- The face on which a laboratory robot's tools are mounted, to ISO 9409-1-31.5-4-M5: 40 mm outer centring, 20 mm H7 recess, four M5 on 31.5 mm, one 5 mm H7 pin hole on that circle.
- It sits in a 60 mm H7 pocket, 7 mm deep. Behind the pocket is a 32 mm cable room. From it a channel 12 mm wide runs out through the pocket's floor and wall on two opposite sides, under the connector plates and their gaskets.
- In the pocket floor: four M3 on a 50 mm circle at 45°, and a 3 mm dowel 25 mm from the centre, in line with the tool pin.
- Tool face: 10 mm above the pocket floor.
- Connector plates lie on the pocket's rim and lap over its edge, from 27 mm outward on two opposite sides.
- Loads: 4 kg of tool, 9 N m of twist at peak.
- Hosed down, tools changed often. 300 a year.

Tools are bolted on and off this face and it is washed bare, so I turn it from 303 stainless, then bore, ream and tap the standard pattern.

The lower step is 59.96 mm across and 7 mm high, flush with the pocket's rim so that the connector plates lie flat over it. The upper step is the 40 mm centring, 3 mm high.

Four M3 screws, at 2.1 kN each, hold 4 × 2.1 × 0.15 × 25 = 32 N m by friction, against 9. Their heads sink into 3.5 mm pockets and stay below the rim, out of the tool's way. The dowel sets the angle.

The recess is 6 mm deep and leaves a 4 mm floor. The M5 threads and the pin hole are blind too, with over 1.5 mm left beneath, so water at the tool face cannot reach the cable room through them. The four M3 holes and the dowel hole do go right through, and the lower step has 0.04 mm of play. So its side and underside must be set in flange sealant, and the groove that the chamfers leave at the rim must be filled with silicone before the connector plates go on, or water gets into the cable room.

The model, in build123d:

```python
"""Tool flange."""

import math
from collections import namedtuple
from build123d import *

PILOT = 0.04
DOWEL_FIT = 0.02
LEAD_IN, REAM_ROOM = 0.4, 0.55  # a lead-in chamfer; what a pilot hole is deeper than its reamer goes
PITCH = {2: 0.4, 2.5: 0.45, 3: 0.5, 4: 0.7, 5: 0.8, 6: 1, 8: 1.25, 10: 1.5}
CLEAR = {2: 2.4, 2.5: 2.9, 3: 3.4, 4: 4.5, 5: 5.5, 6: 6.6, 8: 9, 10: 11}
DRILL_POINT = math.tan(math.radians(20))  # of a 140 degree drill, a millimetre of radius
X, Y, Z = Vector(1, 0, 0), Vector(0, 1, 0), Vector(0, 0, 1)


def polar(r, degrees, centre=(0, 0)):
    return centre[0] + r * math.cos(math.radians(degrees)), centre[1] + r * math.sin(math.radians(degrees))


def at(x, y, z, way=Z, x_dir=None):
    """A place whose z points along way."""
    return Location(Plane((x, y, z), x_dir=x_dir or (Y if abs(way.X) else X), z_dir=way))


def spots(place, points):
    return [place * Pos(x, y) for x, y in points]


def circle_of(pcd, count, phase=0):
    return [polar(pcd / 2, phase + 360 * k / count) for k in range(count)]


def wrap(circles, grow=0.0):
    """The outline that a belt takes round circles (x, y, r), counter-clockwise; a negative r is hollow."""
    circles = [(x, y, r + grow) for x, y, r in circles]
    pairs = list(zip(circles, circles[1:] + circles[:1]))
    ways = [math.degrees(math.atan2(b[1] - a[1], b[0] - a[0]) - math.acos((a[2] - b[2]) / math.dist(a[:2], b[:2]))) for a, b in pairs]
    edges = []
    for k, (a, b) in enumerate(pairs):
        sweep = (ways[k] - ways[k - 1]) % 360 - 360 * (a[2] < 0)
        edges.append(Edge.make_three_point_arc(*(polar(a[2], ways[k - 1] + sweep * f, a) for f in (0, 0.5, 1))))
        edges.append(Edge.make_line(polar(a[2], ways[k], a), polar(b[2], ways[k], b)))
    return Wire(edges)


def prism(circles, z0, z1, grow=0.0):
    return Solid.extrude(Plane.XY.offset(z0) * Face(wrap(circles, grow)), Z * (z1 - z0))


def spun(points):
    """A half section (r, z) turned about Z."""
    return Solid.revolve(Face(Wire.make_polygon([(r, 0, z) for r, z in points])), 360, Axis.Z)


Cut = namedtuple("Cut", "name kind places d depth thread lead cored outline island", defaults=(0, 0, 0, 0, 0, None, None))


def tapped(name, places, m, engaged):
    thread = engaged + 1.6 * PITCH[m]
    return Cut(name, "tap", places, m, thread + 1.6 * PITCH[m], thread)


def drilled(name, places, d, depth, kind="drill"):
    """kind: drill, ream, or sink for a flat bottom."""
    return Cut(name, kind, places, d, depth)


def seat(name, place, d, depth, cored=0, lead=LEAD_IN):
    """An H7 bore with a lead-in."""
    return Cut(name, "seat", [place], d, depth, lead=lead, cored=cored)


def dowelled(name, places, d, depth, grips=False):
    return drilled(name, places, d + (-DOWEL_FIT if grips else DOWEL_FIT), depth, "ream")


def cutter(cut):
    r, h = cut.d / 2, cut.depth
    if cut.kind == "pocket":
        room = prism(cut.outline, -h, 0)
        return room - prism(cut.island, -h, 0) if cut.island else room
    if cut.kind == "groove":
        return spun([(cut.cored / 2, 0), (r, 0), (r, -h), (cut.cored / 2, -h)])
    if cut.kind == "tap":
        core = r - PITCH[cut.d] / 2
        return spun([(0, 0), (r, 0), (r, -cut.thread), (core, -cut.thread), (core, -h), (0, -h - core * DRILL_POINT)])
    if cut.kind == "ream":
        return spun([(0, 0), (r, 0), (r, -h), (r - 0.1, -h), (r - 0.1, -h - REAM_ROOM), (0, -h - REAM_ROOM - (r - 0.1) * DRILL_POINT)])
    mouth = [(r + cut.lead, 0), (r, -cut.lead)] if cut.lead else [(r, 0)]
    return spun([(0, 0), *mouth, (r, -h), (0, -h - r * DRILL_POINT * (cut.kind == "drill"))])


def machine(cuts):
    """Takes a list of features out of the part that is being built."""
    for cut in cuts:
        with Locations(*cut.places):
            add(cutter(cut), mode=Mode.SUBTRACT, clean=False)


Round = namedtuple("Round", "outside inside")  # steps (diameter, from z, to z), rising


def stepped(steps, sign):
    """Points (r, z) along the steps of a turned piece, with its edges broken; sign is 1 outside and -1 in a bore."""
    points = []
    for k, (d, z0, z1) in enumerate(steps):
        for z, other, way in ((z0, k - 1, 1), (z1, k + 1, -1)):
            drop = sign * (d - steps[other][0]) / 2 if 0 <= other < len(steps) else math.inf
            broken = drop > 2 * LEAD_IN and z1 - z0 > 3 * LEAD_IN
            points += [(d / 2 - sign * LEAD_IN, z), (d / 2, z + way * LEAD_IN)][::way] if broken else [(d / 2, z)]
    return points


def half_section(shape):
    outside = stepped(shape.outside, 1)
    inside = stepped(shape.inside, -1) if shape.inside else [(0, outside[0][1]), (0, outside[-1][1])]
    with BuildSketch(Plane.XZ) as sketch:
        Polygon(*outside, *inside[::-1], align=None)
    return sketch.sketch


TOOL_D, TOOL_T, TOOL_SCREWS = 60, 10, circle_of(50, 4, 45)
ISO_9409, TOOL_RECESS, TOOL_PIN, TOOL_PIN_AT = circle_of(31.5, 4, 45), 20, (5, 10), [(31.5 / 2, 0)]  # ISO 9409-1-31.5-4-M5
FLANGE_DOWEL, FLANGE_DOWEL_AT = (3, 10, 4), [(25, 0)]  # it clocks the tool flange: diameter, length, depth in the pocket's floor
TOOL_FLANGE = Round([(TOOL_D - PILOT, 0, TOOL_T - 3), (40 - 0.02, TOOL_T - 3, TOOL_T)], [])
TOOL_CUTS = [
    seat("tool recess", at(0, 0, TOOL_T), TOOL_RECESS, 6),
    tapped("tool screws", spots(at(0, 0, TOOL_T), ISO_9409), 5, 5),
    drilled("tool pin", spots(at(0, 0, TOOL_T), TOOL_PIN_AT), TOOL_PIN[0], 7, "ream"),
    dowelled("dowel", spots(at(0, 0, TOOL_T - 3), FLANGE_DOWEL_AT), FLANGE_DOWEL[0], TOOL_T - 2),
    drilled("screw holes", spots(at(0, 0, TOOL_T - 3), TOOL_SCREWS), CLEAR[3], TOOL_T - 2),
    drilled("screw pockets", spots(at(0, 0, TOOL_T - 3), TOOL_SCREWS), 6.2, 3.5, "sink")]
shape = TOOL_FLANGE
cuts = TOOL_CUTS

with BuildPart() as piece:
    revolve(half_section(shape), Axis.Z)
    machine(cuts)

result = piece.part
```
